- Closes the hidden end of a headed hinge pin, so that the links on it can't slide off.
- Pin end: 14.6 mm across, with a recess 9 mm in diameter and 1.4 mm deep, and an M3 brass thread on the axis starting at the recess's floor.
- The link next to it has a 15 mm hole and must stay free to turn. From head to end, the pin is 0.8 mm longer than the links and spacer on it.
- A fixed frame passes 8.6 mm behind the pin's end, and a cable tie round it stands 1 mm proud. Gear teeth pass 16.6 mm from the pin's axis.
- Load: the links' lean, from 0.26 N m of tilt at the joint.
- It has to come off with a hand tool.
- Two joints in each product, 10 pieces a year.

The link's hole is 15 mm, so anything wider than that keeps it on. I take 20 mm: it laps the hole by 2.5 mm all round and stays 6.6 mm inside the passing teeth.

The disc is 3 mm thick. With a button head of 1.65 mm on it, about 4 mm remains to the frame and 3 mm to its cable tie. A pilot 8.8 mm in diameter and 1 mm high centres it in the pin's recess. Without it the disc could slip sideways by the screw's clearance and lap the hole unevenly. The pilot is shorter than the recess, so the disc seats on the pin's end and the screw clamps pin and disc, not the link.

One 3.4 mm hole takes the M3 screw. The piece prints solid in PLA with the pilot upward, and needs no support.

CAD program (CadQuery, mm):

```python
"""Pin retainer. z = 0 bears on the end of the pin."""

import cadquery as cq

LEAD_IN = 0.4  # chamfer on the pilot's tip and the disc's far rim
SLIP = 0.2  # play of a pilot
M3_CLEAR = 3.4
RETAINER_D = 20
RETAINER_T = 3
RETAINER_PILOT_D = 9
RETAINER_PILOT_L = 1

result = (
    cq.Workplane("XY")
    .circle(RETAINER_D / 2)
    .extrude(-RETAINER_T)
    .faces("<Z")
    .edges()
    .chamfer(LEAD_IN)
    .union(
        cq.Workplane("XY")
        .circle((RETAINER_PILOT_D - SLIP) / 2)
        .extrude(RETAINER_PILOT_L)
        .faces(">Z")
        .edges()
        .chamfer(LEAD_IN)
    )
    .cut(
        cq.Workplane("XY", origin=(0, 0, -RETAINER_T))
        .circle(M3_CLEAR / 2)
        .extrude(RETAINER_T + RETAINER_PILOT_L)
    )
)
```
